Each finger of a robot hand is closed by a rope wound at its knuckle. Your part takes the drive from a worm and winds that rope; we need 400 a year.

Datum: knuckle axis, x along it, y back, z to the fingertip.
- Pin: 3 mm, fixed; your part turns on it.
- Worm: single start, right hand, module 0.5, 7 mm pitch diameter, parallel to z at x -2.3, y 11.5. Its thrust shifts your part 0.15 mm toward -x.
- Rope: 1.2 mm, with a 3 mm ball on its end; it leaves along y -6.2.
- Bush face at x -5.6 takes the thrust.
- In front, a steel link 1.2 mm thick floats between your part and a fixed face at x -5.65. It turns on a fixed 2 mm stud at y -5.6, z -6.4, which ends at x -4.25. With the finger open the link passes 2.3 mm from the knuckle axis, and it swings forward as the finger closes.
- A spring arbor closes the rope's groove: its face is at x 0.8, and its lip, 6.9 to 7.5 mm in radius, reaches to x -0.55.
- A fixed step, its top at z -4.5, x -5.65 to -4.55, y 3.5 to 7.4, is the open stop.

Travel is 172°. The rope pulls 271 N in use and 395 N in a static lift. Greased, indoors.

Wheel and drum are one piece, so no joint has to carry the torque. The worm's distance gives a pitch diameter of 2 x 11.5 - 7 = 16 mm, hence 32 teeth.

The lift loads a tooth with 395 x 6.2 / 8 = 306 N. Over the 3.2 mm face that is about 530 MPa at the root, too much for bronze, so the wheel is case-hardened 16MnCr5. A hob shaped like the worm cuts a throat, which gives contact along a line. The throat sits 0.15 mm toward +x and is centred once the thrust has moved the wheel.

The drum's floor has a 5.6 mm radius, which puts the rope's centre at 6.2 mm. The ball drops into a 3.1 mm hole, and the rope reaches the drum through a curved groove. A slim hub runs to 0.05 mm from the bush. A plain collar keeps the link off the teeth, and a lug on it lands on the step when the finger is open.

The model, in build123d:

```python
"""Finger wheel, drawn about z, which is the brief's x. Turned by WHEEL_HOME about that axis, as it stands when the finger is open, its x and y are the brief's y and z."""

import functools
import math
from collections import namedtuple
from build123d import *

Hole = namedtuple("Hole", "at way d depth kind sink", defaults=("drill", 0))
PITCH = {1.6: 0.35, 2: 0.4, 2.5: 0.45, 3: 0.5, 4: 0.7, 5: 0.8}
FORK = 7.6  # half widths: inside of a fork,
TONGUE = 7.1  # outside of the link that swings in it,
THROAT = 5.6  # and the room between that link's cheeks
RUNNING = 3.05  # reamed bore that turns on a hinge pin
BUSH_FLANGE = 0.4
EYE_FRONT = 4.5
ROPE = 1.2
BALL, BALL_SEAT, ROPE_WAY = 3, 3.1, 1.5  # ball swaged on its end, the hole that takes it, and the rope's way out
WAY_R, WAY_SWEEP, WAY_STEP = 3.5, 113, 45  # that way is an arc which meets the drum at a tangent, and is shallower near the teeth
DRUM_R = 6.2
DRUM_END = 0.75  # the wheel ends here, 0.05 short of the spring's arbor
MODULE = 0.5
PRESSURE = 20
WORM_D = 7
LEAD = math.pi * MODULE
HELIX = math.degrees(math.atan(MODULE / WORM_D))  # 4.1 degrees: it locks itself
HOB_TIP_R, WHEEL_BACKLASH = WORM_D / 2 + 1.25 * MODULE, 0.04  # the wheels' hob is a copy of the worm, with a longer and thicker thread
WRAP = 1.6  # a wheel's throat wraps the worm this far to each side, so that their flanks touch along a line
FLANK_RISES = [0.5, 1.1, 1.7, 2.4]  # a flank passes through points this many modules above the round root
FINGER_TEETH = 32
WHEEL_X, WHEEL_FACE = -2.3, 3.2
COLLAR_R, COLLAR = 7.2, 0.3  # a plain collar keeps link and stud off a finger wheel's teeth; its hub takes the worm's thrust to the bush
HOME_LUG = (-5.35, 3.4, -1.8)  # a lug on that collar lands on the base when the finger is open: there its x, least y and greatest z
X, Y, Z = Vector(1, 0, 0), Vector(0, 1, 0), Vector(0, 0, 1)
FAR = 200


def outline(points):
    """A closed sketch through (u, v) corners; a third number rounds that corner."""
    spots, ends = [Vector(p[0], p[1]) for p in points], []
    for k, p in enumerate(points):
        at, radius = spots[k], p[2] if len(p) > 2 else 0
        a, b = (spots[k - 1] - at).normalized(), (spots[(k + 1) % len(spots)] - at).normalized()
        half = math.radians(a.get_angle(b)) / 2
        back, middle = radius / math.tan(half), radius / math.sin(half) - radius
        ends.append((at + a * back, at + (a + b).normalized() * middle, at + b * back) if radius else (at, None, at))
    edges = []
    for (start, middle, end), following in zip(ends, ends[1:] + ends[:1]):
        if middle is not None:
            edges.append(Edge.make_three_point_arc(start, middle, end))
        if (following[0] - end).length > 1e-6:
            edges.append(Edge.make_line(end, following[0]))
    return Face(Wire(edges))


def disc(u, v, radius):
    return Face(Wire.make_circle(radius, Plane((u, v, 0))))


def placed(axis, sketch, at):
    """The sketch square to an axis. Its (u, v) are (y, z) for X, (x, z) for Y and (x, y) for Z."""
    return Plane(axis * at, x_dir=Y if axis == X else X, z_dir=-Y if axis == Y else axis) * sketch


def pad(axis, sketch, start, end, mode=Mode.ADD):
    extrude(placed(axis, sketch, start), amount=abs(end - start), dir=axis * math.copysign(1, end - start), mode=mode)


def cut(axis, sketch, start=-FAR, end=FAR):
    pad(axis, sketch, start, end, Mode.SUBTRACT)


def turned(profile, mode=Mode.ADD):
    """Revolves (r, z) corners about z."""
    revolve(Plane.XZ * outline(profile), Axis.Z, mode=mode)


def pilot_depth(hole):
    """How deep the drill goes, at full diameter, for a blind tapped or reamed hole."""
    return hole.depth + (2 * PITCH[hole.d] if hole.kind == "blind tap" else 0.6)


def drill(holes):
    for h in holes:
        r, lip = h.d / 2, max(h.sink - h.d, 0) / 2
        profile = [(0, -0.6), (r + lip + 0.6, -0.6), (r, lip)] if lip else [(0, -0.6), (r, -0.6)]
        if h.kind.startswith("blind"):
            core = r - (PITCH[h.d] / 2 if h.kind == "blind tap" else 0.05)
            profile += [(r, h.depth), (core, h.depth), (core, pilot_depth(h)), (0, pilot_depth(h) + core / math.tan(math.radians(70)))]
        else:
            profile += [(r, h.depth + 0.05), (0, h.depth + 0.05 + (r / math.tan(math.radians(59)) if h.kind == "rope" else 0))]
        revolve(Plane(h.at, z_dir=h.way) * (Plane.XZ * outline(profile)), Axis(h.at, h.way), mode=Mode.SUBTRACT)


def gap_section(count, height):
    """A worm wheel's tooth gap about +x, at this height above the middle of its throat: all that the hob sweeps as it rolls through."""
    pitch_r, centres = MODULE * count / 2, (WORM_D + MODULE * count) / 2
    root = centres - math.sqrt(HOB_TIP_R ** 2 - height ** 2)

    def swept(x, r, side):
        """The angle at which a point of the hob's flank, x from the wheel's axis, crosses the radius r."""
        half = (LEAD / 2 + WHEEL_BACKLASH) / 2 - (math.hypot(centres - x, height) - WORM_D / 2) * math.tan(math.radians(PRESSURE))
        along, roll = half + side * LEAD * math.atan2(height, centres - x) / math.tau, math.acos(min(x / r, 1))
        return math.degrees(along / pitch_r + abs(roll - r * math.sin(roll) / pitch_r))

    flank = lambda r, side: Vector(*polar(r, side * max(swept(root + (r - root) * k / 100, r, side) for k in range(101))), height)
    left, right = ([flank(root + MODULE * rise, side) for rise in FLANK_RISES] for side in (1, -1))
    flanks = [Edge.make_spline(points, parameters=FLANK_RISES) for points in (left, right)]
    floor = Edge.make_spline([left[0], flank(root, 1), flank(root, -1), right[0]], parameters=[0, 1, 2, 3])
    return Wire([*flanks, floor, Edge.make_line(left[-1], right[-1])])


def throated_rim(count, start, end, mesh):
    """A right-hand worm wheel's rim from z = start to end, with its throat and a tooth on +x at z = mesh. Beyond the throat the gaps run straight on."""
    twist = math.degrees(math.tan(math.radians(HELIX)) / (MODULE * count / 2))
    sections = [Pos(0, 0, mesh) * gap_section(count, WRAP * k / 3) for k in range(-3, 4)]
    ends = [Solid.make_loft([last, Pos(0, 0, run) * Rot(0, 0, twist * run) * last], ruled=True) for last, run in ((sections[0], -WRAP), (sections[-1], WRAP))]
    gap = Solid.make_loft(sections).fuse(*ends)
    pad(Z, disc(0, 0, MODULE * (count + 2) / 2), start, end)
    with PolarLocations(0, count, 180 / count):
        add(gap, mode=Mode.SUBTRACT)


def polar(radius, angle, centre=(0, 0)):
    return centre[0] + radius * math.cos(math.radians(angle)), centre[1] + radius * math.sin(math.radians(angle))


def arc_slot(centre, radius, start, end, width):
    """A slot with round ends along an arc."""
    middle, half = (start + end) / 2, width / 2
    outer, inner = ([polar(r, a, centre) for a in (start, middle, end)] for r in (radius + half, radius - half))
    tips = [polar(half, a + turn, polar(radius, a, centre)) for a, turn in ((start, -90), (end, 90))]
    return Face(Wire([Edge.make_three_point_arc(*points) for points in (outer, (outer[2], tips[1], inner[2]), inner[::-1], (inner[0], tips[0], outer[0]))]))


DRUM_FLOOR, HUB_FOOT, HUB_R = DRUM_R - ROPE / 2, 0.05 - THROAT, 2.05
WHEEL_SPAN = (WHEEL_X - WHEEL_FACE / 2, WHEEL_X + WHEEL_FACE / 2)
COLLAR_FACE = WHEEL_SPAN[0] - COLLAR
WHEEL_FLOAT = (HUB_FOOT + THROAT) + (FORK - TONGUE - BUSH_FLANGE)  # the worm's thrust pushes the wheel onto the link's bush, and that onto the fork's cheek
WHEEL_MESH = WHEEL_X + WHEEL_FLOAT  # there the throat is centred on the worm
TOOTH = 360 / FINGER_TEETH
WHEEL_HOME = 31 * TOOTH  # the wheel of an open finger stands so, with the rope nearly half round its drum
FINGER_WHEEL = [(RUNNING / 2, HUB_FOOT), (HUB_R, HUB_FOOT), (HUB_R, COLLAR_FACE), (COLLAR_R, COLLAR_FACE), (COLLAR_R, WHEEL_SPAN[1]),
                (DRUM_FLOOR, WHEEL_SPAN[1]), (DRUM_FLOOR, DRUM_END), (RUNNING / 2 + 0.2, DRUM_END), (RUNNING / 2, DRUM_END - 0.2)]
WAY_CENTRE, WAY_FLOOR = (DRUM_FLOOR + ROPE_WAY / 2 - WAY_R, 0), DRUM_END - (BALL + ROPE) / 2
WHEEL_BALL = (*polar(WAY_R, WAY_SWEEP, WAY_CENTRE), DRUM_END - BALL / 2)  # the spring's arbor covers it
FINGER_WHEEL_HOLES = [Hole((*WHEEL_BALL[:2], DRUM_END), -Z, BALL_SEAT, 2.4, "rope"),
                      *[Hole((*polar(3.6, a), DRUM_END), -Z, 2.5, DRUM_END - COLLAR_FACE) for a in (130, 185, 240, 295)]]


@functools.cache
def make_finger_wheel():
    with BuildPart() as wheel:
        throated_rim(FINGER_TEETH, *WHEEL_SPAN, WHEEL_MESH)
        cut(Z, disc(0, 0, 6))
        turned(FINGER_WHEEL)
        x, y, z = HOME_LUG
        lug = outline([(y, -EYE_FRONT), (FAR, -EYE_FRONT), (FAR, z), (y, z, 1.2)]) & disc(0, 0, COLLAR_R)
        pad(Z, Rot(0, 0, -WHEEL_HOME) * lug, x, COLLAR_FACE)
        cut(Z, arc_slot(WAY_CENTRE, WAY_R, 0, WAY_SWEEP, ROPE_WAY), WHEEL_SPAN[1], FAR)
        cut(Z, arc_slot(WAY_CENTRE, WAY_R, WAY_STEP, WAY_SWEEP, ROPE_WAY), WAY_FLOOR, FAR)
        drill(FINGER_WHEEL_HOLES)
    return wheel.part


result = make_finger_wheel()
```
